Three planets in a robot joint roll inside this fixed gear, which passes their reaction to an aluminium boss. Measure z from the front plate's outer face, toward the back.

- Boss: bore 78 mm, open at the front. A lip at z 17 to 19.5 has a 73 mm bore and four slots, 8 mm wide, at 0, 90, 180 and 270°, cut right through it.
- Planets: 40 teeth, module 0.7, 20° pressure angle, 9.8 mm wide, between z 7 and 17, on a radius of 21 mm.
- A cover with a 72.96 mm pilot enters the lip from behind to z 18.2.
- Reaction torque: 37.5 N m at peak, in both directions; 357 N at each of three meshes.
- The boss can reach 110 °C; the gear must neither turn nor creep out.
- Runs in grease.
- 500 gears a year.

Planets of 28 mm pitch diameter on a 21 mm radius need a 70 mm ring, so 100 teeth. I choose 42CrMo4, turned from tube, broached, hardened and ground outside. The wall behind the tooth roots is 3.2 mm.

The outside is 78.07 mm for a shrink fit. Aluminium outgrows steel by about 0.0009 mm per kelvin here, so 0.07 mm is lost after 78 K, which is short of 110 °C. Four dogs therefore enter the boss's slots. Each carries 37.5 / (4 x 0.0378) = 248 N, on about 1.7 x 2.5 mm of flank: 58 MPa on the aluminium. Retaining compound holds the ring axially.

The dogs are 7.88 mm wide and 2.3 mm high, with 0.6 mm chamfers that find the slots while the boss is hot. Their 73 mm bore lies outside the 71.75 mm root circle, so the broach can pass right through. A 0.8 mm fillet on the inside strengthens their roots.

CAD program (build123d, mm):

```python
"""Ring gear."""

import math
from build123d import *

LEAD_IN = 0.3
MODULE, SUN_TEETH, PLANET_TEETH, BACKLASH = 0.7, 20, 40, 0.04
RING_TEETH = SUN_TEETH + 2 * PLANET_TEETH
GEAR_Z = 7
GEAR_W = 10
GEAR_BACK = GEAR_Z + GEAR_W
RING_OD, RING_PRESS = 78, 0.07
DOGS, DOG_W, DOG_PLAY, DOG_H, DOG_BORE, DOG_ROOT, DOG_LEAD = 4, 8, 0.12, 2.3, 73, 0.8, 0.6


def polar(r, angle):
    return r * math.cos(math.radians(angle)), r * math.sin(math.radians(angle))


def chamfered(points):
    """Corners (r, z) of a profile; a third number is that corner's chamfer."""
    out = []
    for before, (r, z, *cut), after in zip(points[-1:] + points[:-1], points, points[1:] + points[:1]):
        for to in (before, after) if cut else ():
            share = cut[0] / math.hypot(to[0] - r, to[1] - z)
            out.append((r + (to[0] - r) * share, z + (to[1] - z) * share))
        out += [] if cut else [(r, z)]
    return out


def section(*points):
    """Half section of a turned piece."""
    with BuildSketch(Plane.XZ) as half:
        with BuildLine():
            Polyline(*chamfered(list(points)), close=True)
        make_face()
    return half.sketch


def flank(teeth, thickness, inner, outer):
    """Radius and half angle at three points of a 20 degree involute; thickness is taken on the pitch circle."""
    pitch = MODULE * teeth / 2
    base = pitch * math.cos(math.radians(20))
    involute = lambda r: math.sqrt((r / base) ** 2 - 1) - math.acos(base / r)
    start = max(inner, base)
    return [(r, math.degrees(thickness / 2 / pitch + involute(pitch) - involute(r))) for r in (start, pitch, outer)]


def gear_outline(teeth, inside=False):
    """A wheel with a tooth on +x, or the room inside a ring gear with a gap there."""
    pitch = MODULE * teeth / 2
    root, tip = (pitch - MODULE, pitch + 1.25 * MODULE) if inside else (pitch - 1.25 * MODULE, pitch + MODULE)
    side = flank(teeth, math.pi * MODULE / 2 + (BACKLASH if inside else -BACKLASH), root, tip)
    rise, fall = ([polar(r, way * half) for r, half in side] for way in (-1, 1))
    following = 360 / teeth - side[0][1]
    foot = [polar(root, side[0][1]), polar(root, following)]
    with BuildLine() as tooth:
        ThreePointArc(*rise)
        Line(rise[-1], fall[-1])
        ThreePointArc(*fall)
        Polyline(*([fall[0], *foot, polar(side[0][0], following)] if side[0][0] > root else foot))
    with BuildSketch() as outline:
        make_face([edge.rotate(Axis.Z, 360 * k / teeth) for k in range(teeth) for edge in tooth.edges()])
    return outline.sketch


outside, top = (RING_OD + RING_PRESS) / 2, GEAR_BACK + DOG_H
with BuildPart() as ring:
    revolve(section((0, GEAR_Z), (outside, GEAR_Z, LEAD_IN), (outside, top, LEAD_IN), (DOG_BORE / 2, top), (DOG_BORE / 2, GEAR_BACK), (0, GEAR_BACK)), Axis.Z)
    fillet(ring.edges().filter_by(GeomType.CIRCLE).filter_by_position(Axis.Z, GEAR_BACK - 0.1, GEAR_BACK + 0.1), DOG_ROOT)
    with BuildSketch(Plane.XY.offset(GEAR_BACK)):  # the rim is cut away between the dogs
        Circle(RING_OD)
        with PolarLocations(RING_OD / 2, DOGS):
            Rectangle(DOG_W, DOG_W - DOG_PLAY, mode=Mode.SUBTRACT)
    extrude(amount=DOG_H, mode=Mode.SUBTRACT)
    chamfer(ring.edges().filter_by(GeomType.LINE).group_by(Axis.Z)[-1], DOG_LEAD)
    extrude(Plane.XY.offset(GEAR_Z) * gear_outline(RING_TEETH, inside=True), GEAR_W + DOG_H, dir=(0, 0, 1), mode=Mode.SUBTRACT)

result = ring.part
```
